Each wheel of a 22.6 kg sewer crawler hangs outboard of a sealed gear leg on a shaft of its own, 400 a year. Measure outward from the leg's inner face.
- Two 15 x 32 x 9 bearings, at -17 to -8 mm and 21 to 30.
- A gear with a 17 mm bore, its hub from 4 to 20.5, fitted from outside with a 5 x 5 x 14 key.
- A lip seal for a 15 mm shaft at 31 to 38, which arrives last, with the leg's cover.
- The wheel's hub has a 12 mm hexagon socket, 18 deep, starting at 42.5. A round 12.2 mm bore leads on from it to a web in the hub, which bears on the shaft's end at 66, drawn up by one M6 bolt.
- The tyre's middle is at 88. In a drop it may carry the whole machine, 222 N. Peak torque is 12.5 N m, before losses.
- It works under water, with grit.

The shaft overhangs its outer bearing and runs in a seal under water. Stainless 420 can be hardened for the seal lip and still resists sewage. It is turned, its hexagon, thread and keyseat are milled, and the seats and track are ground after hardening.

A 20 mm collar separates the inner bearing from the gear. From there outward each seat is smaller than the one before: 17 for the gear, 15 for the bearing, 14.95 for the seal, and a hexagon turned to 13.6 over its corners. So gear, bearing and seal all go on over the wheel end. A 3 mm cone behind the hexagon opens the seal's lip.

The weakest section is the 11.8 mm neck at the cone's foot, 47.5 mm from the tyre's middle. Bending there is 32 x 222 x 47.5 / (pi x 11.8^3) = 65 MPa and torsion 39 MPa, about 94 MPa combined. The M6 hole stops well short of the neck.

CAD program (CadQuery, mm):

```python
"""Wheel shaft."""

import math
import cadquery as cq

PITCH = {1.6: 0.35, 2: 0.4, 2.5: 0.45, 3: 0.5, 4: 0.7, 5: 0.8, 6: 1}  # ISO 261, coarse
PRESS = 0.02
SEAT = 0.01
PILOT = 0.06
TRACK, HEX_NECK = 0.05, (0.2, 2)  # a seal's track lies so far under the bearing seat; the neck behind a hexagon, under its flats and wide
LEAD_IN = 0.4
B6002 = (15, 32, 9, 20.4)
WHEEL_KEY = (5, 14, 3, 2.3)
HUB_FACE_X = 122.5
WHEEL_HEX, WHEEL_HEX_D, WHEEL_SOCKET, WHEEL_CONE_L, WHEEL_SHAFT_END_X = 12, 13.6, 18, 3, 146  # the cone leads the seal on
LEG_X = 80
LEG_T = 22.5
WHEEL_SEAT_D = 17
WHEEL_HUB_AT = 4
LEG_PILOT_H = 1.5
BOSS_L = 22
BOSS_CAP_SPIGOT = 5
OUTER_BEARING_AT = LEG_T - LEG_PILOT_H
INNER_BEARING_AT = BOSS_CAP_SPIGOT - BOSS_L

WHEEL_HEX_AT = HUB_FACE_X - LEG_X
WHEEL_HEX_END = WHEEL_HEX_AT + WHEEL_SOCKET - 1
WHEEL_SHAFT_END = WHEEL_SHAFT_END_X - LEG_X
WHEEL_KEY_AT = WHEEL_HUB_AT + 1.5 + WHEEL_KEY[1] / 2

bearing_r = (B6002[0] + SEAT) / 2
collar_r = 20 / 2
wheel_r = (WHEEL_SEAT_D + PRESS) / 2
track_r = (B6002[0] - TRACK) / 2
neck_r = (WHEEL_HEX - HEX_NECK[0]) / 2
end_r = (WHEEL_HEX - 0.2) / 2
root = WHEEL_HEX_AT - HEX_NECK[1]

# (radius, z) along the turned piece
profile = [
    (0, INNER_BEARING_AT),
    (bearing_r - LEAD_IN, INNER_BEARING_AT),
    (bearing_r, INNER_BEARING_AT + LEAD_IN),
    (bearing_r, INNER_BEARING_AT + B6002[2]),
    (collar_r - LEAD_IN, INNER_BEARING_AT + B6002[2]),
    (collar_r, INNER_BEARING_AT + B6002[2] + LEAD_IN),
    (collar_r, WHEEL_HUB_AT - LEAD_IN),
    (collar_r - LEAD_IN, WHEEL_HUB_AT),
    (wheel_r, WHEEL_HUB_AT),
    (wheel_r, OUTER_BEARING_AT),
    (bearing_r, OUTER_BEARING_AT),
    (bearing_r, OUTER_BEARING_AT + B6002[2]),
    (track_r, OUTER_BEARING_AT + B6002[2]),
    # a cone, up which the lip rides from under the flats, and a neck
    (track_r, root - WHEEL_CONE_L),
    (neck_r, root),
    (neck_r, WHEEL_HEX_AT),
    (WHEEL_HEX_D / 2, WHEEL_HEX_AT),
    (WHEEL_HEX_D / 2, WHEEL_HEX_END),
    (end_r, WHEEL_HEX_END),
    (end_r, WHEEL_SHAFT_END - LEAD_IN),
    (end_r - LEAD_IN, WHEEL_SHAFT_END),
    (0, WHEEL_SHAFT_END),
]

shaft = cq.Workplane("XZ").polyline(profile).close().revolve(360, (0, 0, 0), (0, 1, 0))

# The keyseat on the +x side
keyseat = (
    cq.Workplane("YZ")
    .workplane(offset=WHEEL_SEAT_D / 2 - WHEEL_KEY[2])
    .center(0, WHEEL_KEY_AT)
    .slot2D(WHEEL_KEY[1], WHEEL_KEY[0], 90)
    .extrude(WHEEL_KEY[0])
)

round_the_hexagon = (
    cq.Workplane("XY")
    .workplane(offset=WHEEL_HEX_AT)
    .circle(WHEEL_HEX)
    .polygon(6, (WHEEL_HEX - PILOT) / math.cos(math.radians(30)))
    .extrude(LEG_X)
)

shaft = shaft.cut(keyseat).cut(round_the_hexagon)

# M6, 12 deep, in the outer end
result = (
    shaft
    .faces(">Z").workplane(origin=(0, 0, WHEEL_SHAFT_END)).hole(6 - PITCH[6], 12 + 2 * PITCH[6])
    .faces(">Z").workplane(origin=(0, 0, WHEEL_SHAFT_END)).hole(6, 12)
)
```
